Two straight links below each axle of a small rover hold it fore and aft while it rises and rolls. This part is the rod between the two ball ends of such a link.

- Distance between ball centres: 110.4 mm.
- Ball ends, bought: each has an M4 × 0.7 thread 10 mm deep. Its mouth is 18 mm from the ball's centre, in a face 7 mm across, and must be screwed up tight against the rod.
- Load: 46 N, push or pull, at peak drive. Knocks from debris will exceed this.
- Use: dry and dusty, low under the truck.
- Eight pieces a year.

The ball ends fix the length: 110.4 - 2 × 18 = 74.4 mm between shoulders, with a 9 mm M4 stud beyond each, which stays 1 mm clear of the thread's bottom.

It is a plain round rod, turned from 7075 and anodised. The body is 6 mm, so a flat shoulder 1 mm high stands round each stud for the ball end to tighten against. A relief 1.1 mm long behind each thread lets it seat fully.

Under push or pull that relief is the weakest place, at 3 mm diameter. With 46 N on 7.1 mm² it sees 6.5 MPa. A knock of 1,000 N along the rod would give about 140 MPa, still well below this alloy's yield of some 500 MPa. A knock from the side is far worse: at mid-length each newton puts 1.3 MPa of bending into the body, which yields at about 380 N. If a ball end has worked loose from its shoulder, the relief there yields at about 150 N. 6061 would bend at little over half these loads, which is why I prefer 7075. After a hard knock, check that the rod is straight and its ball ends are tight, and replace a bent one. Buckling over the full 110 mm would need some 3,700 N.

The part in CadQuery (millimetres):

```python
"""Stay."""

import math
import cadquery as cq

RELIEF = 1.1
TYRE_D = 162
BEAM_H = 22
STAY_X, STAY_PIVOT, STAY_PIVOT_Z = 58, 110, -8  # two lower stays run along the truck
UPPER_STAY = (7, 66, 22)
UPPER_PIVOT_X = 42
STAY_D = 6
STAY_THREAD = 4
STAY_THREAD_L = 9
END_STAND = 6
END_L = 18
SHEET = 2.28
FRAME_X = 52
MEMBER_TOP = 97
AXLE_Z = TYRE_D / 2
STAY_BALLS = {"Stay": ((FRAME_X + SHEET + END_STAND, STAY_PIVOT, STAY_PIVOT_Z), (STAY_X, 0, -BEAM_H / 2 - END_STAND)),
              "Upper stay": ((UPPER_PIVOT_X, STAY_PIVOT, MEMBER_TOP + END_STAND - AXLE_Z), UPPER_STAY)}  # on the frame and on the axle


def turned(*points):
    """Half section (radius, z) of a round piece."""
    return cq.Workplane("XZ").polyline(points).close()


def stay_half(piece):
    """From a stay's middle to the shoulder that its rod end is screwed against."""
    return math.dist(*STAY_BALLS[piece]) / 2 - END_L


piece = "Stay"

r, stud, shoulder = STAY_D / 2, STAY_THREAD / 2, stay_half(piece)
half = [(r, shoulder), (stud - 0.5, shoulder), (stud - 0.5, shoulder + RELIEF), (stud, shoulder + RELIEF), (stud, shoulder + STAY_THREAD_L - 0.5), (stud - 0.5, shoulder + STAY_THREAD_L), (0, shoulder + STAY_THREAD_L)]
stay = turned(*half, *[(u, -v) for u, v in half[::-1]]).revolve(360, (0, 0, 0), (0, 1, 0))

result = stay
```
